A robot's wheel has a tubeless tyre on a rim made of two halves, joined back to back. This is the outer half; the valve is in the other. Positions are from the joint plane, outwards.

- Tyre: standard rim 10 x MT 4.50. Bead seat 253.2 mm with a 5 degree taper, flange face at 66.25, and a hump 16 inside it. The tyre's middle is at 9.1.
- The beads are levered on by hand over the flange.
- Hub: 46 mm boss and three M10 studs on a 110 circle.
- A stiffening disc lies flat on the outer side, out to 64 radius.
- Loads: 588 N down and 412 N sideways at the tread, 190 from the axis; 72 N m; air at 1 bar.
- Airtight joint to the other half. Road grit and rain.
- 480 a year, without casting or press tools.

A round shell with a changing profile and no budget for dies points to spinning: one mandrel makes web, well, seat and flange from a single blank. I use 1.9 mm S355, which spins well and welds airtight to the other half.

The well's floor slopes from 110 mm radius at the web to 118 at the step. That is well below the 126.6 of the bead seat, so one side of the bead can drop in while the other is levered over the flange.

The hump keeps the bead on its seat when the tyre is pushed sideways with only 1 bar inside. It also traps a solid mandrel, so the mandrel has to be split.

Past the flange the edge flares out to a 290 mm lip, which stiffens the rim. Left sharp, the two corners of the lip's cut edge can cut a hand or a bead when a tyre is levered on, so both are broken by 0.3 mm. The web has a 46.5 hole that centres on the boss, and three 11 mm holes that leave the studs free of locating duty.

CAD program (build123d, mm):

```python
"""Outer rim half."""

import math
from build123d import *

TRACK = 620
BOSS_D = 46
HUB_FACE_Y = 299
STUD_PCD = 110
STUDS = 3
STUD_ANGLE = 60
STUD_HOLE = 11
RIM_T = 1.9
BEAD_D, RIM_W, SEAT_TAPER, HEEL_R = 253.2, 114.3, 5, 3  # seats of rim 10 x MT 4.50, ISO 4249-3
BEAD_W, HUMP_R, HUMP_BEND = 12, 127, 5  # the hump rounds off to 252.3 across, 16 from the flange
WEB_R, WELL_R, FLANGE_R, LIP_R = 110, 118, 141, 145
STEP_W, LIP_W = 36, 62.5
EDGE_BREAK = 0.3  # radius on both corners of the lip's cut edge, which hands and beads pass over
CENTRE_HOLE = BOSS_D + 0.5
SEAM_Y = HUB_FACE_Y + RIM_T
OFFSET = TRACK / 2 - SEAM_Y


def blend(before, corner, after, radius):
    """Start, middle and end of the arc that rounds a corner."""
    a, b = (before - corner).normalized(), (after - corner).normalized()
    half = math.acos(a.dot(b)) / 2
    reach = radius / math.tan(half)
    return corner + a * reach, corner + (a + b).normalized() * (radius / math.sin(half) - radius), corner + b * reach


def blends(corners):
    """For each corner of a closed outline: its point, or the three points of its arc."""
    at = [Vector(*c[:2]) for c in corners]
    return [blend(at[k - 1], at[k], at[(k + 1) % len(at)], c[2]) if c[2:] and c[2] > 0 else (at[k],) for k, c in enumerate(corners)]


def outline(corners):
    """The face inside a closed outline."""
    turns, edges = blends(corners), []
    for before, turn in zip(turns[-1:] + turns, turns):
        if (turn[0] - before[-1]).length > 1e-6:
            edges.append(Edge.make_line(before[-1], turn[0]))
        if len(turn) == 3:
            edges.append(Edge.make_three_point_arc(*turn))
    return Face(Wire(edges))


def beside(corners, distance, closed=False):
    """The line that runs a distance to the right of this one."""
    at, moved = [Vector(*c[:2]) for c in corners], []
    for k, c in enumerate(corners):
        a = (at[k] - at[k - 1] if k or closed else at[1] - at[0]).normalized()
        b = (at[(k + 1) % len(at)] - at[k]).normalized() if k + 1 < len(at) or closed else a
        p = at[k] + Vector(a.Y + b.Y, -a.X - b.X) * (distance / (1 + a.dot(b)))
        moved.append((p.X, p.Y, *(r + math.copysign(1, a.cross(b).Z) * distance for r in c[2:])))
    return moved


def band(corners, thickness, edge=0):
    """The section of a sheet that lies to the right of a line; edge rounds both corners at the line's end."""
    other = beside(corners, thickness)
    return outline(corners[:-1] + [(*line[-1][:2], edge) for line in (corners, other)] + other[-2::-1])


def circle_of(count, diameter, start=0):
    angles = [math.radians(start + k * 360 / count) for k in range(count)]
    return [(diameter / 2 * math.cos(a), diameter / 2 * math.sin(a)) for a in angles]


STUD_PLACES = circle_of(STUDS, STUD_PCD, STUD_ANGLE)


def rim_contour(depth):
    """The tyre's side of a rim half: web, well, step, hump, bead seat, flange and lip. The tyre's middle plane lies at z = depth."""
    flange = depth + RIM_W / 2
    return [
        (CENTRE_HOLE / 2, 0), (WEB_R, 0, 8), (WELL_R, depth + STEP_W, HEEL_R), (HUMP_R, depth + STEP_W + 0.5, HUMP_BEND),
        (BEAD_D / 2 - BEAD_W * math.tan(math.radians(SEAT_TAPER)), flange - BEAD_W, HUMP_BEND), (BEAD_D / 2, flange, HEEL_R), (FLANGE_R, flange, 9), (LIP_R, depth + LIP_W)]


def rim_line(depth):
    """The face in view of a rim half."""
    return beside(rim_contour(depth), -RIM_T)


with BuildPart() as half:
    with BuildSketch(Plane.XZ):
        add(band(rim_line(OFFSET), RIM_T, EDGE_BREAK))
    revolve(axis=Axis.Z)
    with Locations(*STUD_PLACES):
        Hole(STUD_HOLE / 2)

result = half.part
```
